Flat pieces in a spectrophotometer, a lever, a pair of cams and a dial, must each be fixed square to an 8 mm shaft by the same pattern of hub, 9,000 a year in all. Take the shaft's axis and the direction of its flat as datum. An M4 screw at the hub's mid-height presses on the flat, 2.5 mm from the axis, or at the dial in a seat 1.7 mm from it. The flat pieces are held by three M3 screws on an 8 mm radius, at 60, 180 and 300 degrees. One of the hubs also rubs on a bronze bush flange, 16 mm across, under 54 N as the shaft is turned by hand with up to 0.2 N m.

With 9,000 a year of one pattern, bar turning in free-cutting brass C360 suits it: the metal drills and taps easily, and at hand speed it can rub on an oiled bronze flange. Bore, outside and one face are cut in one chucking, so that the face is square to the shaft.

The outside is 24 mm. That leaves 2.5 mm of brass on each side of the M3 threads, towards the bore and towards the rim, and reaches past the edge of the 16 mm flange. It also gives the M4 screw 8 mm of thread between bore and rim. The hub is 8 mm high, so 2 mm remains above and below that screw. The M4 hole runs out on one side only, midway between two M3 threads, and clears them by 3.4 mm. Both outer edges have a 0.5 mm chamfer.

CAD program (OpenSCAD, mm):

```openscad
// Hub.

$fn = 96;

eps = 0.01;

CHAMFER = 0.5;
BORE = 8;
HUB_D = 24;
HUB_H = 8;
HUB_SCREW_R = 8;
HUB_SCREW_ANGLES = [60, 180, 300];

function polar(r, angle) = [r * cos(angle), r * sin(angle)];

function hub_screws(turn = 0) =
    [for (angle = HUB_SCREW_ANGLES) polar(HUB_SCREW_R, angle + turn)];

module hub() {
    difference() {
        rotate_extrude()
            polygon([
                [0, 0],
                [HUB_D / 2 - CHAMFER, 0],
                [HUB_D / 2, CHAMFER],
                [HUB_D / 2, HUB_H - CHAMFER],
                [HUB_D / 2 - CHAMFER, HUB_H],
                [0, HUB_H]
            ]);

        translate([0, 0, -eps])
            cylinder(r = BORE / 2, h = HUB_H + 2 * eps);

        for (p = hub_screws())
            translate([p[0], p[1], -eps])
                cylinder(r = 1.5, h = HUB_H + 2 * eps);

        translate([0, 0, HUB_H / 2])
            rotate([0, 90, 0])
                cylinder(r = 2, h = HUB_D);
    }
}

hub();
```
